- The front knob of a concentric pair on a radio, turned with the fingertips; at least 25 mm across.
- Datum: the tip of its 4 mm shaft, distances measured back from there.
- The shaft is splined or knurled from 8 to 5 mm, 4.14 mm over the crests, then plain, 3.8 mm across, to the tip, which has a 0.2 mm chamfer.
- The larger knob behind ends at 8.5 mm and turns separately, so the two must not touch.
- Trim to be cemented on the front: a ring of 0.4 mm brass, 28 mm outside, 3.5 mm deep, with a 23.6 mm opening; and a domed cap of 0.4 mm brass, 15 mm across.
- It pushes on without tools and pulls off by hand at 30 to 80 N.
- Worst loads: 100 N straight in; 0.6 N·m when turned hard against the volume control's end stop.
- Two per set, 100,000 a year; dry room, skin contact.

Pushing on and pulling off again asks for a tough, springy plastic, so the knob is injection moulded in ABS, parted at its rim.

The hub is 8 mm across with a 3.94 mm bore. A 1.2 mm slit, 5.5 mm deep, divides it into two fingers that grip the shaft's splines. The bore is 8 mm deep, so the knob seats on the shaft's tip and stays 0.5 mm clear of the larger knob. Under 100 N the tip bears on about 4.9 mm², some 20 MPa, which ABS carries.

Turning is the weak spot. At the splines' radius of 2 mm, 0.6 N·m is 300 N, and a grip that pulls off at 80 N or less holds at most 80 N of that by friction, or 0.16 N·m. The crests must hold the rest by biting into the smooth bore, which no sum here shows. Turn the first mouldings to 0.6 N·m on the real shaft; if they slip, the bore needs moulded grooves to match the splines, shallow enough that the knob still takes 30 N to pull off, and a knurled shaft then needs the same teeth.

The outside is a hollow cup, 13.5 mm high, with a wall of about 2 mm and a front 2.4 mm thick. A narrow core hole beyond the bore avoids a thick lump in the middle.

At the front the cup steps in to take the ring, with 0.1 mm for cement, so that ring and face finish level. A shallow domed seat, 15.2 mm across, takes the cap.

The part in CadQuery (millimetres):

```python
"""Small knob. Its rear rim lies at z = 0 and its front faces +z; the shaft's tip, the brief's datum, comes to z = 8.

SMALL_AT (the rim) and SHAFT_END (the tip) are measured from the plate that carries the shaft; only their difference counts here.
"""

import cadquery as cq

BRASS_T = 0.4
SMALL_D, SMALL_FACE, SMALL_H = 28, 23.6, 13.5
CAP_D, CAP_RISE, RING_DEPTH, RING_R = 15, 1, 3.5, 1.8
SMALL_HUB = 8
SEAT_L = 5.5
SEAT_TIGHT = 0.06
CEMENT = 0.1
HUB_SLIT = 1.2
SMALL_AT = 26.5
SHAFT_END = 34.5
NOSE_D = 4


def turned(*points, rounds=()):
    """A solid about z from (radius, height) corners; rounds lists (corner number, radius)."""
    section = cq.Sketch().polygon([*points, points[0]])
    for k, r in rounds:
        corner = cq.selectors.NearestToPointSelector((*points[k], 0))
        section = section.reset().vertices(corner).fillet(r).reset()
    return cq.Workplane("XZ").placeSketch(section).revolve(360, (0, 0, 0), (0, 1, 0))


def knob_cup(d, face, h):
    r = d / 2 - BRASS_T - CEMENT
    return turned((r - 1.8, 0), (r + 0.02 * (h - RING_DEPTH), 0), (r, h - RING_DEPTH), (r - 0.06, h - BRASS_T), (face / 2 - 0.1, h - BRASS_T), (face / 2 - 0.1, h),
                  (0, h), (0, h - 2.4), (r - 2, h - 2.4), rounds=((3, RING_R - BRASS_T), (8, 0.6)))


def hub_slit(hub):
    return cq.Workplane("XY").rect(HUB_SLIT, hub + 1).extrude(SEAT_L, taper=1)


def cap_cone(lift=0):
    return turned((0, -1), (CAP_D / 2, -1), (CAP_D / 2, lift), (1, CAP_RISE + lift), (0, CAP_RISE + lift), rounds=((3, 8 + lift),))


hub = turned((0, 0), (SMALL_HUB / 2, 0), (SMALL_HUB / 2 + 0.12, SMALL_H - 2), (0, SMALL_H - 2))
seat = cq.Workplane("XY").circle((NOSE_D - SEAT_TIGHT) / 2).extrude(SHAFT_END - SMALL_AT)
bore = turned((0, 0), (1.25, 0), (1.1, SMALL_H - 1.4), (0, SMALL_H - 1.4))
cap_recess = cq.Workplane("XY", origin=(0, 0, SMALL_H - BRASS_T)).circle(CAP_D / 2 + CEMENT).extrude(BRASS_T)

result = (
    knob_cup(SMALL_D, SMALL_FACE, SMALL_H)
    .union(hub)
    .cut(seat)
    .cut(hub_slit(SMALL_HUB))
    .cut(bore)
    .cut(cap_recess)
    .union(cap_cone().translate((0, 0, SMALL_H - BRASS_T)))
)
```
